Totes ride on this part, the turning shell of a conveyor roller. It takes 800 N spread along it and 80 N endways, and is at most 45 mm across with 190 mm of straight carrying width. A sheet-steel housing enters each end and must never work loose; the plant cannot weld. From the shell's mid-plane, each housing has a bearing centred at 107 mm and a 37.76 mm skirt, straight from 103 to 108 mm. Inboard of that the skirt rounds off on a 2.5 mm radius. Outboard it necks down in a convex curve to 33.4 mm at 116 mm, where a 36 mm flange starts with a 0.5 mm corner radius. Totes are also pushed on over the ends. The halls are dry, and 50,000 are needed yearly.

Welded mild steel tube, 40 × 1.5 mm, is a stock size and ductile enough to close in at the ends. Bending is only 800 × 214 / 8 = 21.4 Nm, or 13 MPa.

The tube is sawn and faced to 232 mm, because its end faces set the housings' places and close in behind the flanges. Stock bores vary up to 37.5 mm, so each end is bored to 37.7 mm. That gives the skirt 0.06 mm of interference and leaves 1.15 mm of wall. The seat is 13.7 mm deep and ends in a 1 mm ramp about 0.2 mm behind the housing's rounded edge, which backs the housing during swaging.

With the housing in, the last 8 mm is swaged from 40 to 36 mm on a 17 mm radius. The mouth closes to 33.4 mm behind the wider skirt and locks it. The curve also lets totes slide on, and 216 mm stays straight. The mouth's inner edge is rounded 0.5 mm to fit the flange's corner. Zinc plating goes on before swaging.

CAD program (CadQuery, mm):

```python
"""Tube. Tube with both ends swaged."""

import cadquery as cq

TUBE_D = 40
TUBE_L = 232
TUBE_WALL = 1.5
SWAGE_D = 36
SWAGE_L = 8
SEAT_D = 37.7  # bored for the housing; it cleans up the tube's widest bore of 37.5
SEAT_L = 13.7  # its end backs the housing while the tube is swaged
SEAT_RAMP = 1
FLANGE_R = 0.5
SWAGE_DROP = (TUBE_D - SWAGE_D) / 2
SWAGE_R = (SWAGE_L**2 + SWAGE_DROP**2) / (2 * SWAGE_DROP)


def swage(d, tube_end):
    """Start, middle and end of the arc that the swage gives a wall of diameter d, up to the tube's end."""
    hub = TUBE_D / 2 - SWAGE_R
    radius = d / 2 - hub
    return [
        (hub + (radius**2 - rise**2) ** 0.5, tube_end - SWAGE_L + rise)
        for rise in (0, SWAGE_L / 2, SWAGE_L)
    ]


end, bore = TUBE_L / 2, TUBE_D / 2 - TUBE_WALL
skin = swage(TUBE_D, end)
seat = swage(SEAT_D, end)

wall = (
    cq.Sketch()
    .arc(*skin)
    .segment(skin[2], seat[2])
    .arc(seat[2], seat[1], seat[0])
    .segment(seat[0], (SEAT_D / 2, end - SEAT_L))
    .segment((SEAT_D / 2, end - SEAT_L), (bore, end - SEAT_L - SEAT_RAMP))
    .segment((bore, end - SEAT_L - SEAT_RAMP), (bore, 0))
    .segment((bore, 0), (TUBE_D / 2, 0))
    .segment((TUBE_D / 2, 0), skin[0])
    .assemble()
    .vertices("<X")  # the seat's corner at the tube's end
    .fillet(FLANGE_R)
    .reset()
)

tube = (
    cq.Workplane("XZ")
    .placeSketch(wall)
    .revolve(360, (0, 0, 0), (0, 1, 0))
    .mirror("XY", union=True)
)

result = tube
```
